Design the arm that carries the rear road wheel of a robot's rubber track and lets it rise 28 degrees. Positions are forward and up from its pivot. The pivot is a pressed-in bush, 11 mm outside; the wheel's axle, 14 mm at its press seat, sits at (23.5, −34.5). A horizontal spring pushes forward on a 3 mm pin at (13, 17), with 102 N at rest and 156 N at full lift. Fixed 7.9 mm posts at (−22.5, 0) and (25.5, 21) must stop the arm at rest and at full lift. Everything swings between two plates 15 mm apart, in water and silt. At worst the wheel carries 167 N. When the robot turns on the spot, the ground also drags the wheel sideways, 38.5 mm below its axle. The yearly need is 300.

The wheel's load, the spring and the stops all act in one plane, so the arm can be a flat profile: 5 mm S355, laser-cut, with the bearing holes reamed and the surface coated against the wet.

The beam from pivot to axle is 17 mm wide. Its weakest section is through the bush's hole, where the wheel's 167 N at 37 mm gives about 35 MPa. Turning on the spot bends it sideways too: with a grip of 0.6 the ground drags the wheel with 100 N, 60 mm along the arm from the pivot at full lift. On the 6 mm of steel left beside the hole that is 100 · 60 / (6 · 5² / 6) = 240 MPa. Together they make 275 MPa, under the steel's 355 MPa, so the 5 mm is needed.

Two 7 mm fingers make the stops part of the same outline. One points back and bears against the rear post from below at rest. The other points forward, and its upper flank meets the front post after 28 degrees. No separate stop needs adjusting.

The crank for the spring stands up from the forward finger and tapers from 9 to 7 mm. At full lift it sees less than 156 · 15 / (5 · 9² / 6) = 35 MPa. Its pin hole is 3.1 mm, and is plugged during coating like the two press seats, so the arm turns freely on the pin. Inside corners have 2 mm radii.

The part in build123d (millimetres):

```python
"""Rear arm."""

import math
from build123d import *

PIVOT_FROM_WHEEL = (-23.5, 34.5)
BUMP = (25.5, 21)
REAR_REBOUND = (-22.5, 0)  # the post that stops the arm at rest
POST_D = 8
PIVOT_PLAY = 0.1
ARM_T = 5
ARM_HUB_R = 8.5
ARM_BOSS_R = 11
FINGER_W = 7
LIFT = 28
BUSH_D = 11
AXLE_SEAT = 14
CRANK, CRANK_R, CRANK_ROOT, CRANK_ROOT_R, CRANK_PIN = (13, 17), 3.5, (14, 2), 4.5, (3, 10)


def polar(r, degrees, centre=(0, 0)):
    return centre[0] + r * math.cos(math.radians(degrees)), centre[1] + r * math.sin(math.radians(degrees))


def wrap(circles):
    """Arcs and straights of a band laid anticlockwise round circles (centre, radius)."""
    pairs = zip(circles, circles[1:] + circles[:1])
    leave = [math.degrees(math.atan2(b[1] - a[1], b[0] - a[0]) - math.acos((r - s) / math.dist(a, b))) for (a, r), (b, s) in pairs]
    edges = []
    for k, (centre, r) in enumerate(circles):
        after, s = circles[(k + 1) % len(circles)]
        middle = leave[k - 1] + (leave[k] - leave[k - 1]) % 360 / 2
        edges.append(Edge.make_three_point_arc(*(polar(r, a, centre) for a in (leave[k - 1], middle, leave[k]))))
        edges.append(Edge.make_line(polar(r, leave[k], centre), polar(s, leave[k], after)))
    return edges


def finger(post, turn):
    """Far end of the finger whose flank meets a post: the flank that leads (turn 1) or trails (-1) as the arm lifts."""
    reach = math.hypot(*post)
    angle = math.atan2(post[1], post[0]) - turn * math.asin((POST_D - PIVOT_PLAY + FINGER_W) / 2 / reach)
    return polar(reach, math.degrees(angle) - LIFT * (turn > 0))


AXLE_ON_ARM = (-PIVOT_FROM_WHEEL[0], -PIVOT_FROM_WHEEL[1])
BEAM_MIDDLE = (AXLE_ON_ARM[0] / 2, AXLE_ON_ARM[1] / 2)


def arm_with(webs, rebound, eye, eye_d):
    """Beam, axle boss and two stop fingers; the webs, each between two circles, carry the spring's eye."""
    with BuildPart() as arm:
        with BuildSketch() as outline:
            SlotCenterPoint(BEAM_MIDDLE, AXLE_ON_ARM, 2 * ARM_HUB_R)
            with Locations(AXLE_ON_ARM):
                Circle(ARM_BOSS_R)
            for web in webs:
                add(Face(Wire(wrap(web))))
            for tip in (finger(BUMP, 1), finger(rebound, -1)):
                SlotCenterPoint((tip[0] / 2, tip[1] / 2), tip, FINGER_W)
            fillet([v for v in outline.vertices() if is_corner(outline.sketch, v)], 2)
            for place, d in (((0, 0), BUSH_D), (AXLE_ON_ARM, AXLE_SEAT), (eye, eye_d)):
                with Locations(place):
                    Circle(d / 2, mode=Mode.SUBTRACT)
        extrude(amount=ARM_T / 2, both=True)
    return arm.part


def is_corner(sketch, vertex):
    ways = [e % t for e in sketch.edges() for t in (0, 1) if (e @ t - Vector(vertex)).length < 1e-4]
    return abs(ways[0].dot(ways[1])) < 0.99


hub, root = ((0, CRANK_ROOT[1]), CRANK_ROOT_R), (CRANK_ROOT, CRANK_ROOT_R)

result = arm_with([[hub, root], [root, (CRANK, CRANK_R)]], REAR_REBOUND, CRANK, CRANK_PIN[0] + PIVOT_PLAY)
```
